At the top of a palletizer's lift, this piece guides the upper end of a ball screw and stops the carriage at the end of its travel. With the screw's axis as datum, it stands on the top edge of a 20 mm back plate centred at x = 136 mm, with M8 threads at y = 48, 118 and 188 mm; it carries a 42 mm bearing and, below it, an 87 mm brake of 5 N m on three M4 screws on a 72 mm circle, plus two M6 rubber buffers at x = 83, y = 78 and 158 mm, which together can take 4 kN upward. A moving column fills x = -70 to 70 and y = 48 to 188 mm, a sheet cover lies 20 mm above the back plate's top edge, the screw must be brought into line with its nut by up to 1 mm at assembly, it grows 0.1 mm as it warms, and 200 pieces are needed a year.

A flat L of 15 mm S235 does all of this: one leg lies on the back plate, the other reaches round the column to the screw. It is laser-cut; then the bearing's seat is bored, 0.02 mm under size for a press fit, and the threads and counterbores are cut.

The buffers act 53 mm from the screws' line. Even if the three counterbores are counted as missing metal, 4000 x 53 / (116 x 15² / 6) gives 49 MPa.

The M8 screws pass through 10.5 mm holes, so the head can shift 1.25 mm each way before it is tightened. Their heads lie in 16 mm counterbores, 8 mm deep, which keep them clear of the cover and leave room for the same shift.

The arm is 87 mm wide, as wide as the brake under it. It clears the column by 3 mm on one side and 4.5 mm on the other, and is slender enough to bend with the screw's 0.1 mm of growth.

The model, in FreeCAD:

```python
"""Lift head. The origin is on the column's axis, at the plate's underside; the screw's axis is at x = 0, y = -118."""

import math

import FreeCAD as App
import Part
from FreeCAD import Vector

TIGHT = 0.02
COLUMN_W = 140
PLATE_T = 15
RAIL_SEAT = 1
BLOCK_H = 45
BLOCK_SEAT = 3
RAIL_X = COLUMN_W / 2 + PLATE_T - BLOCK_SEAT + BLOCK_H
BACK_T = 20
BACK_X = RAIL_X - RAIL_SEAT
HEAD_SCREWS = (-70, 0, 70)
BUFFER_X = 83
BUFFER_Y = 40
FLOAT_HOLE, FLOAT_SINK = 10.5, 16  # the head is set in line with the nut at the top of its travel, then tightened
SCREW_BRAKE_D = 87
SCREW_BRAKE_PCD = 72
SCREW_Y = -118
HEAD_BEARING = 42


def circle_of(pcd, count, z=0):
    angles = [2 * math.pi * k / count for k in range(count)]
    return [Vector(pcd / 2 * math.cos(a), pcd / 2 * math.sin(a), z) for a in angles]


def drill(shape, places, d, depth):
    down = Vector(0, 0, -1)
    return shape.cut([Part.makeCylinder(d / 2, depth, p, down) for p in places])


def plate(points, radii, thickness):
    """A polygon plate; radii rounds its corners, in their order."""
    corners = [Vector(x, y, 0) for x, y in points]
    shape = Part.Face(Part.makePolygon(corners + corners[:1])).extrude(Vector(0, 0, thickness))
    for corner, r in zip(corners, radii):
        middle = corner + Vector(0, 0, thickness / 2)
        edges = [e for e in shape.Edges if e.CenterOfMass.distanceToPoint(middle) < 0.001]
        shape = shape.makeFillet(r, edges)
    return shape


def at_height(spots, z):
    return [Vector(x, y, z) for x, y in spots]


def buffers():
    return [(BUFFER_X, y) for y in (-BUFFER_Y, BUFFER_Y)]


def head_screws(z):
    return [Vector(BACK_X + BACK_T / 2, y, z) for y in HEAD_SCREWS]


half, back = SCREW_BRAKE_D / 2, BACK_X + BACK_T
near, far = SCREW_Y - half, SCREW_Y + half
head = plate([(-half, near), (back, near), (back, 90), (73, 90), (73, far), (-half, far)], [20, 5, 5, 5, 5, 20], PLATE_T)
head = drill(head, [Vector(0, SCREW_Y, PLATE_T)], HEAD_BEARING - TIGHT, PLATE_T)  # the plate's arm gives 0.1 as the screw warms
head = drill(head, head_screws(PLATE_T), FLOAT_HOLE, PLATE_T)
head = drill(head, head_screws(PLATE_T), FLOAT_SINK, 8)
head = drill(head, at_height(buffers(), PLATE_T), 6, PLATE_T)
head = drill(head, [Vector(0, SCREW_Y, 0) + p for p in circle_of(SCREW_BRAKE_PCD, 3, PLATE_T)], 4, PLATE_T)

result = head
Part.show(result)
```
